Tools circle a subsea pipe on a ring that is open at the bottom (270°), so that the pipe can enter. This is its running track.

Angles and radii count from the pipe's axis, distances from the carriage's face.
- Five pairs of grooved rollers at −10, 28, 90, 152 and 190°, centred at 169 and 251 mm radius. Each groove is 8 mm wide where the roller is 32 mm across, with 45° flanks; its middle is 16 mm from the face.
- A toothed ring on the front, from 26 mm: M8 screws at 200 mm radius, −28, −2, 36, 82.5, 129, 148, 182 and 208°; 8 mm dowels at 220 mm, 6 and 174°.
- The pipe comes in through guides 264 mm apart.
- Nothing beyond 240 mm radius: bearing housings stand there.
- Load: 100 kg at 210 mm off the axis, and 600 N·m at peak.
- Wet with sea water. Four a year.

An open ring can't be held from one side alone, so it runs between inner and outer rollers and needs a track on both edges. Radii of 185 and 235 mm meet the rollers where they are 32 mm across. The ring is 20 mm thick, and 6 mm chamfers at 45° on all four edges leave an 8 mm land that fits the groove. That holds the ring along the axis as well as across it.

The mouth is 270 mm wide, 3 mm clear of the guides on each side. On the inner edge it takes away 2 × asin(135/185) = 94°. No three neighbouring roller pairs lie that close together, so at least three pairs always hold.

Each roller pair that the mouth has passed must catch the ring again. If the tracks ended in sharp corners, an end that has sagged out of line would knock against the rollers. So both tracks have a lead-in at each end, which takes up 0.5 mm of sag: land and chamfers fall back by that much over the last 8 mm. On the inner edge that widens the gap to 94 + 2 × 2.5 = 99°, still less than the 100° that the closest three pairs span.

It is 316, since paint or a coating would wear off under the rollers. It is milled from plate. Cutting the mouth releases stress in the plate, so the tracks are finished after that cut. The screw threads and the dowel holes go right through.

The model, in build123d:

```python
"""Track ring. Its back lies at z = 0, 6 mm in front of the carriage's face."""

from math import cos, radians, sin
from build123d import *

MOUTH = 270
RING_T = 20
TRACK_RS = (185, 235)
TRACK_VEE = 6
TRACK_LEAD_IN = (0.5, 8)  # at the mouth each track falls back this far, over this length
RING_SCREW_R, RING_SCREW_ANGLES, RING_DOWEL_ANGLES = 200, (-28, -2, 36, 82.5, 129, 148, 182, 208), (6, 174)
STATION_R = 210
DOWEL_HOLE = 7.98
LEAD_IN = 0.5
DOWN = (Align.CENTER, Align.CENTER, Align.MAX)
SKY = (0, 0, 1)
CUT = Mode.SUBTRACT


def polar(r, angle, side=0):
    """The place at radius r and that angle, moved by side along the tangent."""
    a = radians(angle)
    return (r * cos(a) - side * sin(a), r * sin(a) + side * cos(a))


def facing(x, y, z, way):
    """A place whose z points that way."""
    return Location(Plane((x, y, z), x_dir=(0, way[0], 0) if way[0] else (1, 0, 0), z_dir=way))


def level(z, pairs, way=SKY):
    return [facing(x, y, z, way) for x, y in pairs]


def drilled(d, depth):
    Cylinder(d / 2, depth, align=DOWN, mode=CUT)


def block(x0, x1, y0, y1, z0, z1, mode=Mode.ADD):
    with Locations(((x0 + x1) / 2, (y0 + y1) / 2, (z0 + z1) / 2)):
        Box(abs(x1 - x0), abs(y1 - y0), abs(z1 - z0), mode=mode)


def disc(d, z0, z1, mode=Mode.ADD):
    with Locations((0, 0, (z0 + z1) / 2)):
        Cylinder(d / 2, abs(z1 - z0), mode=mode)


def rims(part, *circles):
    """The round edges of a turned piece, each given by diameter and height."""
    return [e for e in part.edges().filter_by(GeomType.CIRCLE) if any(abs(2 * e.radius - d) < 0.001 and abs(e.arc_center.Z - z) < 0.001 for d, z in circles)]


def bush(d, bore, length, chamfered=LEAD_IN):
    with BuildPart() as part:
        disc(d, 0, length)
        if bore:
            disc(bore, 0, length, CUT)
        if chamfered:
            chamfer(rims(part, (d, 0), (d, length)), chamfered)
    return part.part


def lead_in(r, into, side):
    """The plane across a track's lead-in at one side of the mouth: x points into the ring, and z away from the mouth along the slant."""
    depth, length = TRACK_LEAD_IN
    out = Vector(side * MOUTH / 2, -((r**2 - (MOUTH / 2) ** 2) ** 0.5), 0).normalized()
    start = (out * r + Vector(SKY).cross(out) * (side * length)).normalized() * r
    back = start - out * (r + into * depth)
    return Plane(start + back + Vector(0, 0, RING_T / 2), x_dir=back.cross(Vector(SKY)) * (side * into), z_dir=back)


RING_SCREWS = [polar(RING_SCREW_R, a) for a in RING_SCREW_ANGLES]
RING_DOWELS = [polar(STATION_R + 10, a) for a in RING_DOWEL_ANGLES]

with BuildPart() as track:
    add(bush(2 * TRACK_RS[1], 2 * TRACK_RS[0], RING_T, 0))
    chamfer(track.edges().filter_by(GeomType.CIRCLE), TRACK_VEE)
    block(-MOUTH / 2, MOUTH / 2, -MOUTH, 0, 0, RING_T, CUT)
    land, over = RING_T / 2 - TRACK_VEE, RING_T / 2 + 1
    for side in (-1, 1):
        for r, into in zip(TRACK_RS, (1, -1)):
            with BuildSketch(lead_in(r, into, side)):  # the track's own profile, cut along the slant and out through the mouth
                Polygon((0, -land), (0, land), (TRACK_VEE + 1, over), (-TRACK_VEE, over), (-TRACK_VEE, -over), (TRACK_VEE + 1, -over), align=None)
            extrude(amount=-4 * TRACK_LEAD_IN[1], mode=CUT)
    for places, d in ((RING_SCREWS, 8), (RING_DOWELS, DOWEL_HOLE)):
        with Locations(*level(RING_T, places)):
            drilled(d, RING_T)

result = track.part
```
